Gathers the light of one six-colour LED emitter into a beam of 15 to 25° and blends its colours.

- Datum: board surface, on the emitter's axis.
- Emitter: body 9 mm across and 2.5 mm high, with a 6 mm dome that ends at 5.5 mm. Six dies lie 1.2 mm off the axis; one is UV.
- Seat: a ring at height 17.2, open to a diameter of 35.6 mm inside, with a lip of 38.2 mm bore up to height 18.
- Mask: from height 20 to 21.5, with a 36.8 mm hole that the lens should fill flush.
- Under the mask lies a 2 mm sponge with a 36 mm hole. It gives 30 kPa at a third of squeeze and should hold the lens down.
- Board up to about 100 °C.
- 180,000 a year, so moulding time counts.

With a board near 100 °C, acrylic would be close to softening, so the lens is injection moulded in polycarbonate. Yellowing under the UV die still has to be tested.

A 9 mm pocket takes the dome with 0.5 mm to spare above it. Its convex roof gathers the middle rays. Side rays go through the pocket's wall to the flank, which turns them forwards by total reflection. The flank's 30 facets in eight rings mix the colours, as does a honeycomb of small beads in the centre.

A solid front would be some 14 mm thick over the pocket, and cooling time grows with the square of thickness. The front therefore steps down to a well, at the price of some light lost on the steps.

The rim is 38 mm across and 1.5 mm thick. It leaves the sponge 1.3 mm. The mask backs the sponge only outside its 36.8 mm hole, so some 70 mm² of the rim is pressed, with about 2 N. That holds the lens, which weighs under 0.1 N. A chamfer leads the 36 mm face into the mask. The gate sits on a flat 0.6 mm deep in the rim, so its stub can't touch the seat's lip.

The part in CadQuery (millimetres):

```python
"""Lens. A collimator for a beam of about 20 degrees; its origin lies on the board, under the emitter."""

from math import cos, hypot, radians, sin, sqrt
import cadquery as cq


def polar(r, angle):
    return r * cos(radians(angle)), r * sin(radians(angle))


LENS_D = 36
LENS_EDGE = 0.8
WELL_D = 16
WELL_FLOOR_D = 10.5
FACETS, RINGS, BEAD_PITCH, BEAD_R, BEAD_H = 30, 8, 1, 1.1, 0.11
MASK_T = 1.5
STANDOFF_H = 20
CUSHION_T, CUSHION_SQUEEZE = 2, 0.7
LENS_RIM_D, LENS_RIM_T, FLANK_LOW_R, FLANK_HIGH_R, POCKET_D = 38, 1.5, 7.5, 17.4, 9
GATE_FLAT_X = LENS_RIM_D / 2 - 0.6  # the gate's stub stands on this flat of the rim, clear of the holder
LENS_BASE, POCKET_TOP, WELL_FLOOR, WELL_TOP = 2.8, 7.5, 8.5, 9.5  # heights over the board
LENS_SEAT = STANDOFF_H - (CUSHION_T - CUSHION_SQUEEZE) - LENS_RIM_T
FLANK = [(FLANK_LOW_R + (FLANK_HIGH_R - FLANK_LOW_R) * t * (5 - t) / 4, LENS_BASE + (LENS_SEAT - LENS_BASE) * t)
         for t in (k / RINGS for k in range(RINGS + 1))]  # a parabola that rises from 49 to 63 degrees


def turned(*points):
    """A solid of revolution about z from (r, z) points."""
    return cq.Workplane("XZ").polyline(points).close().revolve(360, (0, 0, 0), (0, 1, 0))


rim, face, reach = LENS_SEAT + LENS_RIM_T, STANDOFF_H + MASK_T, (WELL_FLOOR_D - BEAD_PITCH) / 2
tread, riser = (LENS_D - WELL_D - 4) / 2 / RINGS, (face - WELL_TOP) / (RINGS + 1)
honeycomb = [(i * BEAD_PITCH + x, y) for i in range(-6, 7) for j in range(-6, 7)
             for x, y in [polar(j * BEAD_PITCH, 60)]]

facets = [cq.Wire.makePolygon([cq.Vector(*polar(r, 360 * k / FACETS), z) for k in range(FACETS)], close=True)
          for r, z in FLANK]
lens = cq.Workplane(obj=cq.Solid.makeLoft(facets, True))
lens = lens.union(
    turned((0, LENS_SEAT), (LENS_RIM_D / 2, LENS_SEAT), (LENS_RIM_D / 2 - 0.05, rim), (LENS_D / 2, rim),
           (LENS_D / 2 - 0.05, face - LENS_EDGE), (LENS_D / 2 - LENS_EDGE, face), (0, face))  # the chamfer leads into the mask
)

# gate flat
gate_plane = cq.Plane(origin=(GATE_FLAT_X, 0, LENS_SEAT), xDir=(0, 1, 0), normal=(1, 0, sin(radians(2))))
lens = lens.cut(cq.Workplane(gate_plane).rect(LENS_RIM_D, LENS_RIM_D).extrude(LENS_RIM_D))

# the rings step down to the well, as a solid lens is too thick to mould here
rings = [(WELL_D / 2 + k * tread + 0.1 * j, WELL_TOP + (k + j) * riser) for k in range(RINGS + 1) for j in (0, 1)]
lens = lens.cut(turned((0, WELL_FLOOR), (WELL_FLOOR_D / 2, WELL_FLOOR), *rings, (0, face)))

# beads that blend the colours
beads = [cq.Solid.makeSphere(BEAD_R, cq.Vector(x, y, WELL_FLOOR + BEAD_H - BEAD_R), cq.Vector(0, 0, 1), 30, 90, 360)
         for x, y in honeycomb if hypot(x, y) < reach]
lens = cq.Workplane(obj=lens.val().fuse(*beads).clean())

# pocket with a convex roof
roof_low, roof_w = POCKET_TOP - 1.5, POCKET_D / 2 - 0.2
roof_r = (roof_w**2 + 1.5**2) / (2 * 1.5)
pocket = (
    cq.Workplane("XZ")
    .moveTo(0, roof_low)
    .threePointArc((roof_w / 2, roof_low + roof_r - sqrt(roof_r**2 - (roof_w / 2) ** 2)), (roof_w, POCKET_TOP))
    .lineTo(POCKET_D / 2, LENS_BASE)
    .lineTo(0, LENS_BASE)
    .close()
    .revolve(360, (0, 0, 0), (0, 1, 0))
)

result = lens.cut(pocket)
```
